The last pinion of a high-torque servo runs at up to 180 rpm on a fixed, hardened 2 mm pin and carries 0.83 N·m at stall. It stands on a shim at z 0 under a ceiling at z 7.3, drives an output wheel 11 mm away (43 teeth, module 0.4, 20°, shift −0.5, face from z 0.2 to 4.2), and is itself driven by a 2.5 mm thick wheel fixed on it with its underside at z 4.5, whose bore will be cut to suit. On the side away from the output a 10 mm hub turns 9 mm from this axis, up to z 4.2; each 0.01 mm of play on the pin shows as 0.09° at the output, where 0.1° is allowed for it, and 4,000 greased sets are built a year.

Tooth load rules here: 830 / 2.4 ≈ 350 N on 4 mm of face, close to 2,300 MPa of contact pressure at stall. That calls for hardened stainless 420, turned, hobbed, hardened and ground.

The centres allow 55 teeth at module 0.4, so the pinion has 12. A shift of +0.5 avoids undercutting and balances the wheel's −0.5.

- **Seat for the wheel:** above z 4.5 the same teeth are turned down from 5.95 to 5.3 mm. The shoulder locates the wheel, and the tooth flanks carry its torque without a key.
- **Length:** 7.2 mm leaves 0.1 mm under the ceiling. The pinion's end stands 0.2 mm above the wheel, so the wheel never rubs.
- **Bore:** 2.01 mm gives 0.01 mm of play, or 0.09° at the output. It is lapped after the wheel is pressed on, since pressing closes it slightly. About 1.1 mm of metal remains under the tooth roots.

CAD program (build123d, mm):

```python
"""Upper pinion."""

import math
from build123d import *

LEAD_IN, LEAD_ANGLE = 0.3, 30  # lead-ins are at 45 degrees, or at this angle where the wall is thin or a seal passes
LEAD_FLARE = LEAD_IN * math.tan(math.radians(LEAD_ANGLE))
RECESS_Z = 0.4
COARSE_THINNING = 0.008
UPPER_PINION = (0.4, 12, 0.5, 5.95, COARSE_THINNING)
PRESSURE_ANGLE = 20
CENTRE_PIN_D = 2
SLOW_PLAY = 0.01
UPPER_BORE_D = CENTRE_PIN_D + SLOW_PLAY
SHIM_T = 0.2
END_PLAY = 0.05
LOW_PINION_L = 3.35
UPPER_PINION_Z, UPPER_PINION_L, UPPER_STUB_D = RECESS_Z + LOW_PINION_L + END_PLAY + SHIM_T, 7.2, 5.3
UPPER_Z = 8.5
UP = (Align.CENTER, Align.CENTER, Align.MIN)


def polar(r, angle):
    return r * math.cos(angle), r * math.sin(angle)


def root_d(gear):
    module, teeth, shift = gear[:3]
    return module * (teeth + 2 * shift - 2.5)


def flank(gear, outside=None, angle=PRESSURE_ANGLE):
    """Radius and half the tooth's angle at the root, and at the start, middle and end of the involute."""
    module, teeth, shift, tip_d, thinning = gear
    alpha, pitch_r = math.radians(angle), module * teeth / 2
    base_r, tip_r, root_r = pitch_r * math.cos(alpha), (outside or tip_d) / 2, root_d(gear) / 2
    at_base = (module * (math.pi / 2 + 2 * shift * math.tan(alpha)) - thinning) / (2 * pitch_r) + math.tan(alpha) - alpha
    start_r = max(base_r, root_r + 0.1 * module)
    rolls = [(r, math.acos(base_r / r)) for r in (start_r, (start_r + tip_r) / 2, tip_r)]
    points = [(r, at_base - math.tan(a) + a) for r, a in rolls]
    return [(root_r, points[0][1] + (start_r - root_r) / (3 * root_r)), *points]


def toothed(gear, z=0, outside=None, angle=PRESSURE_ANGLE):
    """A gear's outline at height z, with a tooth on +x."""
    side, pitch = flank(gear, outside, angle), 2 * math.pi / gear[1]
    rise, fall = [polar(r, -half) for r, half in side], [polar(r, half) for r, half in side]
    with BuildLine() as tooth:
        Line(*rise[:2])
        ThreePointArc(*rise[1:])
        RadiusArc(rise[3], fall[3], -side[3][0])
        ThreePointArc(*fall[:0:-1])
        Line(fall[1], fall[0])
        RadiusArc(fall[0], polar(side[0][0], pitch - side[0][1]), -side[0][0])
    with BuildSketch(Plane.XY.offset(z)) as outline:
        make_face([edge.rotate(Axis.Z, k * 360 / gear[1]) for k in range(gear[1]) for edge in tooth.edges()])
    return outline.sketch


def turned(points):
    """A half section (radius, z), to be revolved about z."""
    with BuildSketch(Plane.XZ) as section:
        Polygon(*points, align=None)
    return section.sketch


def mouth(d, z, way, flare=LEAD_FLARE):
    """The half section of a bore's lead-in at z; way is 1 where the bore runs up from there, and -1 where it runs down."""
    return turned([(0, z), (d / 2 + flare, z), (d / 2, z + way * LEAD_IN), (0, z + way * LEAD_IN)])


gear = UPPER_PINION
length = UPPER_PINION_L
bore = UPPER_BORE_D
stub_d = UPPER_STUB_D
end = UPPER_PINION_L
shoulder = UPPER_Z - UPPER_PINION_Z

r, tip, lead, far = stub_d / 2, gear[3] / 2, math.copysign(LEAD_IN, shoulder - end), length - end
with BuildPart() as pinion:
    extrude(toothed(gear), length)
    revolve(turned([(r - LEAD_IN, end), (r, end + lead), (r, shoulder), (gear[3], shoulder), (gear[3], end)]), Axis.Z, mode=Mode.SUBTRACT)
    revolve(turned([(tip - LEAD_IN, far), (tip + LEAD_IN, far - 2 * lead), (tip + LEAD_IN, far)]), Axis.Z, mode=Mode.SUBTRACT)
    Cylinder(bore / 2, length, align=UP, mode=Mode.SUBTRACT)
    for z, way in ((0, 1), (length, -1)):
        revolve(mouth(bore, z, way), Axis.Z, mode=Mode.SUBTRACT)

result = pinion.part
```
